Design the housing that joins the right-hand pusher motor to the wing's trailing edge. Datum: the motor's mounting face on the shaft axis, x forward.

- A round motor mount, 30 mm across, fills x 0 to 16. Three scallops in its rim, at the bottom and 45° to each side of the top, let air and the motor's three wires through. It has radial M3 threads 45° below the horizontal on both sides, at x 4 and 12.
- The motor is 28 mm across and reaches x −27. The propeller's hub begins at x −38.
- The wing's trailing edge lies at x −25, level with the axis. A slot in the wing is 36.6 mm wide up to x 22 and 22 mm wide up to x 47. The wing is some 14 mm thick at x 22 and 21 mm at x 47.
- Between the flaps, the fixed wing reaches 32 mm inboard and 26 mm outboard of the axis.

Loads are 0.19 N m and about 10 N of forward thrust. The motor sheds some 40 W, and rain must drain. We need 30 a year.

The shape follows a curved wing outside and a round mount inside, which suits sintered PA12. The shell slides onto the trailing edge from behind. A 0.9 mm flange lies on the wing's skin for bonding; at up to 44 mm wide it stops 4 mm short of the outboard flap's opening.

The pod is 35.6 mm across at its widest, with a 1 mm wall. It ends at x −34, 4 mm ahead of the hub.

The mount rests on three lands 8 mm wide, not in a full bore, so air can pass between them. A 3 mm shoulder ahead of it takes the thrust. Four screws draw it onto the two lower lands in two planes, so it cannot tilt. The torque puts only 190 / 15 = 13 N on them together.

Air enters by a 32 x 12 mm vent on top and leaves at the open tail, through a gap of about 2 mm round the motor. A 3 mm hole drains the bottom.

CAD program (build123d, mm):

```python
"""Right nacelle, in the aircraft's frame: x forward, y to the left, z up. The motor's mounting face lies at x 332, y -168, z 71.

All is drawn for the left wing, at y 168, and mirrored at the end."""

import functools
import math
from collections import namedtuple
from build123d import *

X, Y, Z = Vector(1, 0, 0), Vector(0, 1, 0), Vector(0, 0, 1)
GLUE = 0.1  # bond line on a face
SLIDE = 0.3  # on the diameter of a printed or laser-cut bore: running play, or room for glue
DRAIN_D = 3
Station = namedtuple("Station", "nose tail up thickness camber")
ROOT_Y = 48
CRANK_Y = 321
TIP_Y = 985
ROOT = Station(Vector(777, ROOT_Y, 69), Vector(310, ROOT_Y, 68), Z, 0.13, 0.025)
CRANK = Station(Vector(580, CRANK_Y, 80), Vector(304, CRANK_Y, 76), Z, 0.125, 0.025)
TIP = Station(Vector(149, TIP_Y, 51), Vector(3, TIP_Y, 60), Z, 0.11, 0.015)  # 3.7 degrees of washout
REFLEX = 0.9  # the mean line crosses the chord here and rises to the trailing edge
EDGE = 1.0  # thickness of trailing edges
INNER_FLAP, OUTER_FLAP = (ROOT_Y, 136), (194, 298)  # the cut-outs, from y to y
MOTOR_Y, MOTOR_Z = 168, 71
POD = [(298, 16.3, 54.7, 87.3), (314, 17.3, 53.7, 88.3), (336, 17.8, 53.2, 88.8), (360, 17.4, 53.8, 89.2),
       (384, 15.6, 55.2, 89.4), (404, 12.2, 57.8, 88.6), (420, 7.5, 62, 85)]  # x, half width, bottom, top
FLANGE_THICK, FLANGE = 0.9, [(309, 21.5), (340, 22), (370, 19), (395, 12), (411, 0)]  # x, half width
VENT_X, VENT_LENGTH, VENT_WIDTH = 371, 32, 12
BED, DUCT = (354, 18.3), (379, 11)  # the wing's notch for the motor and its wires: to x, half width
MOUNT_X = 332
MOUNT_D = 30
MOUNT_THICK = 16
LANDS, LAND_WIDTH, SHOULDER = (0, 135, 225), 8, 3  # the mount sits on three lands, and the air passes between them
MOUNT_SCREWS = (4, 12)
MOUNT_SEAT = 18.3


def rod(start, way, d, length):
    return Solid.make_cylinder(d / 2, length, Plane(start, z_dir=way))


def cone(start, way, d0, d1, length):
    return Solid.make_cone(d0 / 2, d1 / 2, length, Plane(start, z_dir=way))


def block(x0, x1, y0, y1, z0, z1, at=Plane.XY):
    return Solid.make_box(x1 - x0, y1 - y0, z1 - z0, Plane(at.from_local_coords((x0, y0, z0)), at.x_dir, at.z_dir))


def fair(points):
    return Edge.make_spline(points, parameters=list(range(len(points))))


def closed(*edges):
    """A wire of curves, with a straight line from the end of each to the start of the next."""
    ends = [(a @ 1, b @ 0) for a, b in zip(edges, (*edges[1:], edges[0]))]
    return Wire([e for edge, (p, q) in zip(edges, ends) for e in ((edge, Edge.make_line(p, q)) if (p - q).length > 1e-6 else (edge,))])


def foil_point(panel, t, s, side):
    """On a panel, t of the way from its first station to its second and s of the chord back: on top (1), beneath (-1) or on the mean line (0)."""
    half = 5 * (0.2969 * math.sqrt(s) - 0.126 * s - 0.3516 * s**2 + 0.2843 * s**3 - 0.1036 * s**4)  # NACA four-digit thickness
    mean = 8 * s * (1 - s) * (REFLEX - s)
    a, b = (e.nose + (e.tail - e.nose) * s + e.up * ((e.tail - e.nose).length * (e.camber * mean + side * e.thickness * half) + side * s * EDGE / 2) for e in panel)
    return a + (b - a) * t


def foil_points(panel, t, inset=0.0):
    """Round the section from the trailing edge and back, inset from the skin; a hollow ends short of the edge."""
    end, points = 0.93 if inset > 0 else 1, []
    at = lambda u: foil_point(panel, t, end * (1 - math.cos(u * math.pi / 2)), math.copysign(1, u))
    chord = (foil_point(panel, t, 1, 0) - foil_point(panel, t, 0, 0)).normalized()
    swept = max(1.5, 1 / (panel[1].nose - panel[0].nose).normalized().cross(chord).length) if inset else 0  # keeps the wall's thickness at a swept nose
    for k in range(-12, 13):
        way, up = (at(k / 12 + 1e-4) - at(k / 12 - 1e-4)).normalized(), panel[0].up
        points.append(at(k / 12) + (chord * way.dot(up) * swept - up * way.dot(chord)) * inset)
    return points


def panel_body(panel, t0, t1, inset=0.0):
    return Solid.make_loft([closed(fair(foil_points(panel, t, inset))) for t in (t0, t1)], ruled=True)


def wing_panel(y):
    return (ROOT, CRANK) if y < CRANK_Y else (CRANK, TIP)


def wing_body(y0, y1, inset=0.0):
    panel = wing_panel((y0 + y1) / 2)
    return panel_body(panel, *((y - panel[0].nose.Y) / (panel[1].nose.Y - panel[0].nose.Y) for y in (y0, y1)), inset)


def pod(inset=0.0):
    rows = POD[:-2] if inset else POD
    return Solid.make_loft([Wire([Edge.make_ellipse(half - inset, (z1 - z0) / 2 - inset, Plane((x, MOTOR_Y, (z0 + z1) / 2), Y, X))]) for x, half, z0, z1 in rows])


def at(plane, x=0.0, y=0.0, z=0.0, way=None):
    """The plane moved to its own x, y, z; with way, its z points along that direction of its own."""
    origin = plane.from_local_coords((x, y, z))
    return Plane(origin, plane.x_dir, plane.z_dir if way is None else plane.from_local_coords(way) - plane.origin)


MOTOR = Plane((MOUNT_X, MOTOR_Y, MOTOR_Z), Z, -X)  # the motor's base: x up, z aft
MOUNT_SCREW_WAYS = [X.rotate(Axis.Z, angle) for angle in LANDS[1:]]


def motor_notch(play=0.0):
    return [block(200, x - play, MOTOR_Y - half + play, MOTOR_Y + half - play, 0, 200) for x, half in (BED, DUCT)]


@functools.cache
def nacelle():
    """Slides onto the trailing edge and is bonded by its flange. Air comes in at the vent, passes between the mount's lands, and leaves round and through the motor."""
    land = lambda angle, r0, r1, front, rear: block(r0, r1, -LAND_WIDTH / 2, LAND_WIDTH / 2, front, rear, MOTOR.rotated((-angle, 0, 0)))
    with BuildPart() as room:
        add(pod(1))
        add([land(angle, MOUNT_D / 2 - 2, MOUNT_D, -MOUNT_THICK - SHOULDER, 3) for angle in LANDS], mode=Mode.SUBTRACT)
        add([rod(at(MOTOR, z=-MOUNT_THICK).origin, -X, MOUNT_D + SLIDE, MOUNT_THICK + 4), cone(MOTOR.origin, -X, MOUNT_D, MOUNT_D + 2.5, 3.5)])
    with BuildPart() as strip:
        add(wing_body(INNER_FLAP[1], OUTER_FLAP[0], -GLUE / 2))
        add(motor_notch(GLUE), mode=Mode.SUBTRACT)
    with BuildPart() as fairing:
        with BuildSketch():
            with BuildLine():
                edge = Spline(*[(x, MOTOR_Y + half) for x, half in FLANGE], *[(x, MOTOR_Y - half) for x, half in FLANGE[-2::-1]])
                Line(edge @ 1, edge @ 0)
            make_face()
        extrude(amount=200, dir=Z)
        add(wing_body(INNER_FLAP[1], OUTER_FLAP[0], -FLANGE_THICK), mode=Mode.INTERSECT)
        add(pod())
        add(strip.part, mode=Mode.SUBTRACT)
        add([land(angle, MOUNT_D / 2, MOUNT_SEAT, -MOUNT_THICK, 0) for angle in LANDS[1:]])
        add(room.part, mode=Mode.SUBTRACT)
        with BuildSketch(Plane.XY.offset(MOTOR_Z + 6)):
            with Locations((VENT_X, MOTOR_Y)):
                RectangleRounded(VENT_LENGTH, VENT_WIDTH, 1.5)
        extrude(amount=30, mode=Mode.SUBTRACT)
        add([rod(at(MOTOR, z=-deep).origin, MOTOR.from_local_coords(way) - MOTOR.origin, 3 + SLIDE, MOUNT_SEAT + 1) for way in MOUNT_SCREW_WAYS for deep in MOUNT_SCREWS], mode=Mode.SUBTRACT)
        add(rod((BED[0], MOTOR_Y, MOTOR_Z), -Z, DRAIN_D, MOUNT_D), mode=Mode.SUBTRACT)
    return fairing.part


piece = nacelle()

with BuildPart() as other:
    add(mirror(piece, Plane.XZ, mode=Mode.PRIVATE))

result = other.part
```
